A palletizer's lift gearmotor hangs on its shaft, and a welded arm under its feet stops it from turning; this part joins the feet to the arm, 30 a year. From the shaft's centreline, the foot face lies 205 mm below and spans 98 mm to each side, 112 mm forward and 215 mm back, with M16 threads 30 mm deep at 78 mm to each side and 75 mm forward and back. The arm's upright web, 19 mm thick, runs fore and aft under the middle and has cross ribs 135 mm back; when the brake closes, the arm's pin, 341 mm below the foot face and 135 mm back, pushes with 8 kN backward and 2 kN upward, or forward and downward if the lift was rising.

The arm pries the plate off the gearbox's front feet. Taking the ribs as the pivot, right above the pin, the upward push has no lever and the moment is 8 x 0.341 = 2.7 kNm, and the front bolts act 210 mm away: 13 kN together, 6.5 kN each.

Each bolt stands 68 mm from the web's face, so it bends the plate with about 445 Nm. Over a strip 115 mm wide and 12.7 mm thick that gives 144 MPa, which S235 carries. Pushed forward, the arm pivots on the web's front end, 105 mm forward, and the downward 2 kN adds 2 x 0.24 = 0.48 kNm. With 3.2 kNm in all, the rear bolts, 180 mm away, pull 8.9 kN each. The same strip alone would see just under 200 MPa, still within S235's yield, and the ribs 60 mm behind the bolts share the bending.

The plate is 240 x 325 mm, laser-cut with four 17.5 mm clearance holes and welded to web and ribs. Its rear end presses on the casting behind the bolts. M16 x 35 bolts from below then reach 22 mm into the feet, well over a diameter and short of the threads' end.

The part in build123d (millimetres):

```python
"""Torque arm seat.

The origin lies on the plate's underside, 217.7 mm straight below the shaft's centreline; -Y is forward and Z is up.
"""

from build123d import *

T13 = 12.7
CLEAR = {4: 4.5, 5: 5.5, 6: 6.6, 8: 9, 10: 11, 12: 13.5, 16: 17.5, 20: 22}
LIFT_GEAR_FEET = [(x, y) for x in (-78, 78) for y in (-75, 75)]


def level(z=0):
    return Plane.XY.offset(z)


def oblong(plane, u0, u1, v0, v1, radius=0):
    with BuildSketch(plane) as sketch:
        with Locations(((u0 + u1) / 2, (v0 + v1) / 2)):
            Rectangle(abs(u1 - u0), abs(v1 - v0))
        if radius:
            fillet(sketch.vertices(), radius)
    return sketch.sketch


def discs(plane, d, points=((0, 0),), bore=0):
    with BuildSketch(plane) as sketch:
        with Locations(*points):
            Circle(d / 2)
            if bore:
                Circle(bore / 2, mode=Mode.SUBTRACT)
    return sketch.sketch


def cut(sketch, depth=None):
    """Takes a sketch out of the piece in work: right through, or so deep along its plane's normal."""
    extrude(sketch, depth or 6000, both=depth is None, mode=Mode.SUBTRACT)


def holes(plane, d, points=((0, 0),), depth=None):
    cut(discs(plane, d, points), depth)


with BuildPart() as seat:
    extrude(oblong(level(), -120, 120, -110, 215, 6), T13)
    holes(level(), CLEAR[16], LIFT_GEAR_FEET)

result = seat.part
```
